This backbone of a riveting spindle is pulled with up to 66 kN per rivet. Measured from its rear end, an adapter tapped M85 × 1.5 grips the first 13 mm, and its lip reaches to 21.5 mm. Its set screw, with a 4 mm dog point at 3 mm, opposite the key, fixes the tube's angle. At 459 mm it meets the flange of a nose that has an M80 × 1.5 thread and a 78.5 mm pilot. A bearing spool of 78.4 mm centres inside, up to 113 mm. A load cell's outlet, 16 × 29 mm at 36.5 mm, must pass sideways untouched, in line with the spool's key, 13 × 20 mm at 65 mm. Two guide rollers run between rails in openings of 30 × 140 mm on opposite sides, centred at 337 mm, with three M3 countersunk screws per rail. At 90° to them, in line with the key, bracket stems 10 mm wide sweep from 256 to 435 mm. A cover of 85.1 mm bore slides over the outside, held by two M3 screws opposite the key, at 275 and 425 mm. A sensor cover over the brackets has three M4 screws, 26.5 mm off its middle: one on each side at 421 mm, and one at 269 mm, on the rating plate's side. A rating plate has four 2 mm pins, 67° and 133° clockwise from the key as seen from the nose, at 164.5 and 240.5 mm. Grease nipples lie at 82 and 189 mm, opposite the key, behind plugs of M10 × 1. We need 400 a year.

The neighbours leave a wall of about 3.5 mm, so strength has to come from the material: tempered 42CrMo4 tube, turned, then slotted and drilled. The bore is 78 mm, and opens to 78.5 mm where the spool and the nose's pilot centre.

The weakest section crosses both rail openings, the bracket slot and four screw holes. About 580 mm² remain there, so 66 kN gives about 114 MPa. The rail openings have 7 mm corner radii to keep the stress at their ends down. The rails' screws stand at the middle and 25 mm to each side, away from those ends.

The bracket slot is 11 mm wide and runs 4 mm past the sweep at each end. The opening for the load cell's outlet and the key has at least 0.6 mm of play, so the tube cannot carry force past the cell. Two spot-faced M10 × 1 ports give access for greasing the bearings and the nut. The piece is blackened.

CAD program (build123d, mm):

```python
"""Main tube. Its own origin is the middle of its rear end, with z toward the nose and x toward the spool's key.
Names with _Z, and the second numbers in COVER_SCREWS, are heights in the product, where that rear end lies at 110."""

import math
from build123d import *

COVER_ANGLE = -60
STROKE = 100
OVERRUN = 2
BUFFER_TRAVEL = 5  # what the buffer gives beyond that; every slot has room for it
RUN_ON = OVERRUN + BUFFER_TRAVEL
EDGE = 0.5
SLIP = 0.04
CLEAR = {3: 3.4, 4: 4.5, 5: 5.5, 6: 6.6}
SUNK_HEAD = {3: (6.72, 2)}  # ISO 10642: head, key
ROLLER = (8, 24, 11, 12.5)
PORT_THREAD = 10
CLOCK_POINT = (4, 3)
CLOCK_Z = 113
TUBE_D = 85
TUBE_Z = 110
TUBE_END_Z = 569
TUBE_BORE = 78
TUBE_SEAT_D = 78.5
TUBE_SEAT_END_Z = 226
NOSE_THREAD_D = 80
NOSE_Z = 546
NOSE_THREAD_Z = 554
WINDOW_PLAY, WINDOW_R, WINDOW_Z = 0.6, 1.5, 127  # one slot, from under the adapter's lip; it has play round the load cell's outlet and the key, so that no force passes the cell by
SLOT_SPARE = 1
ROLLER_Z = 397
TRACK_WINDOW_W = 30
TRACK_WINDOW_R = 7
TRACK_Z = ROLLER_Z + STROKE / 2
TRACK_WINDOW_L = STROKE + 2 * (RUN_ON + SLOT_SPARE) + ROLLER[1]
TRACK_THREAD = 3
TRACK_SCREW_R = 42.3
TRACK_SCREW_ANGLE, TRACK_SCREW_STEP = 56, 25  # they keep off the window's edge and ends, where the tube's stress is highest
BRACKET_SLOT_W, BRACKET_SLOT_SPARE = 11, 4
PORT_SPOT_D, PORT_SPOT_R = 15, 41.8  # the two greasing ports, opposite the sensor cover
SPINDLE_HEAD_Z = 239
NUT_Z = 260
NUT_L = 78
NUT_MIDDLE_Z = NUT_Z + NUT_L / 2
THRUST_H = 18
SPOOL_Z = 163
SPOOL_END_Z = SPINDLE_HEAD_Z - THRUST_H
SPOOL_NIPPLE_Z = (SPOOL_Z + SPOOL_END_Z) / 2  # between the needle bearings, through which the grease goes on to both thrust bearings
PORT_ZS = (SPOOL_NIPPLE_Z, NUT_MIDDLE_Z)
SPOOL_KEY_W = 13
SPOOL_KEY_L = 20
SPOOL_KEY_Z = 175
SPOOL_KEY_R = 3
BLOCK_W = 16
BLOCK_H = 29
BLOCK_Z = 146.5
SLEEVE_Z = 372
WRAP_SCREW_ZS = (385, 535)
COVER_SCREWS = ((-26.5, 531), (26.5, 531), (-26.5, 379))
COVER_SPOT_D, COVER_SPOT_X = 4.5, 33  # takes the lip off the thread's slanted mouth
RATING_W = 58
RATING_H = 85
RATING_T = 0.8
RATING_Z = 312.5
RATING_ANGLE = -160
RATING_MARGIN = 4.5
RATING_PIN_D = 2
BRACKET_T = 15
RAM_BRACKET_Z = SLEEVE_Z + 1
CLAMP_BRACKET_Z = 423
LOW = (Align.CENTER, Align.CENTER, Align.MIN)
CUT = Mode.SUBTRACT


def contour(start, rows, way=1):
    """Corners (diameter, height over start) of a turned outside, or with way=-1 of a bore.
    A row is (diameter, the height where it ends), and may add the chamfers at its two ends. A cone has two diameters."""
    ends = [row[0] if isinstance(row[0], tuple) else (row[0], row[0]) for row in rows]
    points, z = [], start
    for k, (row, (first, last)) in enumerate(zip(rows, ends)):
        before = way * (first - ends[k - 1][1]) / 2 if k else math.inf
        after = way * (last - ends[k + 1][0]) / 2 if k + 1 < len(rows) else math.inf
        sizes = row[2:] or (EDGE, EDGE)
        a, b = (min(size, step) if step > 0.1 and first == last > 0 else 0 for size, step in zip(sizes, (before, after)))
        points += [(first - 2 * way * a, z), (first, z + a), (last, row[1] - b), (last - 2 * way * b, row[1])]
        z = row[1]
    points = [(round(d, 3), round(z - start, 3)) for d, z in points]
    return [p for k, p in enumerate(points) if not k or p != points[k - 1]]


def turning(start, outside, inside=None):
    """The outside and the bore of a turned piece whose own origin lies at the height start."""
    return contour(start, outside), contour(start, inside or [(0, outside[-1][1])], -1)


def half_section(shape):
    """The sketch that a turned piece is revolved from."""
    outside, inside = shape
    with BuildSketch(Plane.XZ) as sketch:
        Polygon(*[(d / 2, z) for d, z in outside + inside[::-1]], align=None)
    return sketch.sketch


def polar(radius, angle, x=0):
    return x + radius * math.cos(math.radians(angle)), radius * math.sin(math.radians(angle))


def corners(half_x, half_y):
    return [(a * half_x, b * half_y) for a in (-1, 1) for b in (-1, 1)]


def radial(angle, radius, z):
    """A place on a cylinder: its z points outward and its y along the cylinder."""
    return Plane((*polar(radius, angle), z), (*polar(1, angle + 90), 0), (*polar(1, angle), 0)).location


MAIN_TUBE = turning(TUBE_Z, [(TUBE_D, TUBE_END_Z, 1, 0.3)],
                    [(TUBE_SEAT_D, TUBE_SEAT_END_Z, EDGE, 0), (TUBE_BORE, NOSE_Z - 1, 0, 0), (TUBE_SEAT_D, NOSE_THREAD_Z - 3, 0, 0.3), (NOSE_THREAD_D + 0.4, NOSE_THREAD_Z), (NOSE_THREAD_D, TUBE_END_Z, 0, 0.3)])
RATING_PIN_TURN = math.degrees((RATING_W / 2 - RATING_MARGIN) / (TUBE_D / 2 + RATING_T / 2))
RATING_PINS = [(RATING_ANGLE + a, RATING_Z + z) for a, z in corners(RATING_PIN_TURN, RATING_H / 2 - RATING_MARGIN)]


def side_face(x, z=0):
    """The plane that looks toward the sensor cover at x; its own x is y, its own y the height in the product, for a piece whose origin lies at the height z."""
    return Plane((x, 0, -z), (0, 1, 0), (1, 0, 0))


def flank_face(y=0, x=0, z=0):
    """The plane that looks toward -y; its own x and y are the product's x and height, for a piece whose origin lies at x and z."""
    return Plane((-x, y, -z), (1, 0, 0), (0, -1, 0))


def window(width, low, high, radius):
    with BuildSketch() as sketch:
        with Locations((0, (low + high) / 2)):
            if radius < width / 2:
                RectangleRounded(width, high - low, radius)
            else:
                SlotOverall(high - low, width, rotation=90)
    return sketch.sketch


def cell_window():
    with BuildSketch() as sketch:
        add(window(BLOCK_W + 2 * WINDOW_PLAY, WINDOW_Z, BLOCK_Z + BLOCK_H / 2 + WINDOW_PLAY, WINDOW_R + WINDOW_PLAY))
        add(window(SPOOL_KEY_W + 2 * WINDOW_PLAY, BLOCK_Z, SPOOL_KEY_Z + SPOOL_KEY_L / 2 + WINDOW_PLAY, SPOOL_KEY_R + WINDOW_PLAY))
    return sketch.sketch


def track_window():
    return window(TRACK_WINDOW_W, -TRACK_WINDOW_L / 2, TRACK_WINDOW_L / 2, TRACK_WINDOW_R)


def track_screws(radius):
    return [radial(TRACK_SCREW_ANGLE, radius, k * TRACK_SCREW_STEP) for k in (-1, 0, 1)]


TRACK_TURNS = [Rot(0, 0, half) * Rot(0, over, 0) for over in (0, 180) for half in (0, 180)]  # the first two take the torque of setting, the others that of the return


def tube_screws(radius):
    """The places of all the tracks' screws, in the main tube."""
    return [Pos(0, 0, TRACK_Z - TUBE_Z) * turn * place for turn in TRACK_TURNS for place in track_screws(radius)]


def bracket_slot():
    spare = RUN_ON + BRACKET_SLOT_SPARE
    return window(BRACKET_SLOT_W, RAM_BRACKET_Z - spare, CLAMP_BRACKET_Z + BRACKET_T + STROKE + spare, BRACKET_SLOT_W)


def clock_notch():
    width = CLOCK_POINT[0] + SLIP
    return window(width, TUBE_Z - width, CLOCK_Z + width, width)


with BuildPart() as tube:
    revolve(half_section(MAIN_TUBE), Axis.Z)
    with BuildSketch(side_face(0, TUBE_Z)):
        add(cell_window())
        add(bracket_slot())
    extrude(amount=TUBE_D, mode=CUT)
    with BuildSketch(side_face(0, TUBE_Z)):
        add(clock_notch())
    extrude(amount=-TUBE_D, mode=CUT)
    with BuildSketch(flank_face(z=TUBE_Z - TRACK_Z)):
        add(track_window())
    extrude(amount=TUBE_D, both=True, mode=CUT)
    with Locations(*tube_screws(TRACK_SCREW_R)):
        CounterSinkHole(CLEAR[TRACK_THREAD] / 2, SUNK_HEAD[TRACK_THREAD][0] / 2, 10, 90)
    with Locations(*[radial(180, PORT_SPOT_R, z - TUBE_Z) for z in PORT_ZS]):
        Cylinder(PORT_SPOT_D / 2, 2, align=LOW, mode=CUT)
        Cylinder(PORT_THREAD / 2, 10, mode=CUT)
    with Locations(side_face(COVER_SPOT_X, TUBE_Z)):
        with Locations(*COVER_SCREWS):
            Cylinder(COVER_SPOT_D / 2, 10, align=LOW, mode=CUT)
            Cylinder(4 / 2, 20, mode=CUT)
    with Locations(*[radial(180, TUBE_D / 2, z - TUBE_Z) for z in WRAP_SCREW_ZS]):
        Cylinder(3 / 2, 10, mode=CUT)
    with Locations(*[radial(a - COVER_ANGLE, TUBE_D / 2, z - TUBE_Z) for a, z in RATING_PINS]):
        Cylinder(RATING_PIN_D / 2, 10, mode=CUT)

result = tube.part
```
